- Mounting plate between a gym seat's upholstered pad and the beam under it.
- Datum: the centre of the pad's four M8 threads, which lie 150 mm apart along the beam and 130 mm apart across it.
- The beam is a steel tube, 100 mm wide with 10 mm corner radii. It runs centrally under the plate and is welded to it.
- Screws go in from below, beside the beam, with 16 mm washers.
- The pad is 188 mm wide at the front screws and 254 mm at the rear ones. The plate must not show beyond it.
- Load: 1,570 N, at worst all on one side of the seat.
- Sweat and cleaning fluid.
- 400 a year.

A flat S235 plate does the job: laser-cut, deburred, welded to the beam and powder-coated with it.

Its size follows the screws. At 180 × 160 mm it reaches 15 mm past their centres in both directions and stays hidden under the pad's narrower front.

Thickness comes from a user sitting on one side. The tube's flat top ends 40 mm from the centre and the plate's edge is at 80 mm, so the whole 1,570 N on that edge bends the plate with 63 Nm. At 4.76 mm thick and 180 mm long its section modulus is 680 mm³, giving 92 MPa, well below S235's yield.

The four holes are 9 mm, a normal clearance for M8. The corners are rounded to 6 mm, because hands reach under the seat.

The part in FreeCAD (millimetres):

```python
"""Seat plate."""

import FreeCAD as App
import Part
from FreeCAD import Vector

MEDIUM = 4.76
PLATE_CORNER = 6
CLEAR = {6: 6.6, 8: 9, 10: 11}  # clearance holes, by thread
SEAT_PLATE = (180, 160)
SEAT_PITCH = (150, 130)

length, width = SEAT_PLATE
plate = Part.makeBox(length, width, MEDIUM, Vector(-length / 2, -width / 2, 0))
corners = [
    e for e in plate.Edges
    if abs(e.Vertexes[0].Z - e.Vertexes[-1].Z) > MEDIUM / 2
]
plate = plate.makeFillet(PLATE_CORNER, corners)

holes = [
    Part.makeCylinder(
        CLEAR[8] / 2,
        MEDIUM + 2,
        Vector(sx * SEAT_PITCH[0] / 2, sy * SEAT_PITCH[1] / 2, -1),
    )
    for sx in (-1, 1)
    for sy in (-1, 1)
]

result = plate.cut(holes)
Part.show(result)
```
